- Job: one sheet of the toothed iron core in a small outer-rotor motor. The core carries 12 coils and turns the magnet round it.
- Stack: 13 sheets a core, in a height of 4.8 mm at most; 1,300,000 sheets a year.
- Inside: an aluminium tube 12.7 mm across with a flat 6.1 mm from its axis. The core must not turn on it, and needs 0.1 mm of room on the diameter for adhesive.
- Outside: a turning ring magnet of 24 mm bore with 14 poles, each covering 0.8 of its pitch. Keep about 0.25 mm of air.
- Flux: about 14.6 µWb through each tooth.
- Winding: 60 turns a tooth of wire 0.18 mm over the enamel, laid by a flyer through the slot mouths.
- Motion: slow part-turns. Magnetic drag and cogging must be low.

Low drag asks for a low-loss electrical steel, so I take M270-35A at 0.35 mm; 13 sheets make 4.55 mm. At 1.3 million a year it is stamped in a progressive die, with bore and rim cut in one stroke so that they run true to each other.

The rim is 23.5 mm across, for 0.25 mm of air. Teeth 2 mm wide carry 14.6 µWb / (2 × 4.55 mm²) = 1.6 T. Half of that flux turns each way into the yoke, which is 1.1 mm deep behind the slots and so sees about 1.45 T.

The slots widen outward between parallel-sided teeth, which leaves the most room for wire. Their mouths are 1.3 mm: wide enough for the flyer's wire, and matched to the pole width to keep cogging low. Slot corners have a 0.2 mm radius for the punches' sake. The 12.8 mm bore has a flat at 6.15 mm that keys the sheet to the tube.

The part in CadQuery (millimetres):

```python
"""Lamination."""

import math

import cadquery as cq

CORE_D = 23.5
SHEET_T = 0.35
TEETH, TOOTH_W, TOOTH_FROM, TOOTH_TO = 12, 2, 7.5, 10.6
SHOE_T, SLOT_MOUTH, SLOT_R = 0.7, 1.3, 0.2  # the mouth's width is matched to the poles for the least cogging
TUBE_D = 12.8
FLAT_X = 6.15


def keyed_hole(d):
    """A round hole with a flat to match the tube's."""
    y = math.sqrt((d / 2) ** 2 - FLAT_X**2)
    return (
        cq.Workplane("XY")
        .moveTo(FLAT_X, y)
        .threePointArc((-d / 2, 0), (FLAT_X, -y))
        .close()
        .extrude(SHEET_T)
    )


def slot_corners():
    """One winding slot, lying along x between two teeth."""
    a = math.pi / TEETH
    y = TOOTH_W / 2
    flank = [
        (x * math.cos(a) + y * math.sin(a), y * math.cos(a) - x * math.sin(a))
        for x in (TOOTH_FROM, TOOTH_TO)
    ]
    half = flank + [(CORE_D / 2 + x, -SLOT_MOUTH / 2) for x in (-SHOE_T, SHOE_T)]
    return half + [(px, -py) for px, py in half[::-1]]


slot = (
    cq.Workplane("XY")
    .polyline(slot_corners())
    .close()
    .extrude(SHEET_T)
    .edges("|Z")
    .fillet(SLOT_R)
)
slots = cq.Workplane("XY").polarArray(0, 0, 360, TEETH).eachpoint(slot.val())

lamination = (
    cq.Workplane("XY")
    .circle(CORE_D / 2)
    .extrude(SHEET_T)
    .cut(slots)
    .cut(keyed_hole(TUBE_D))
)

result = lamination
```
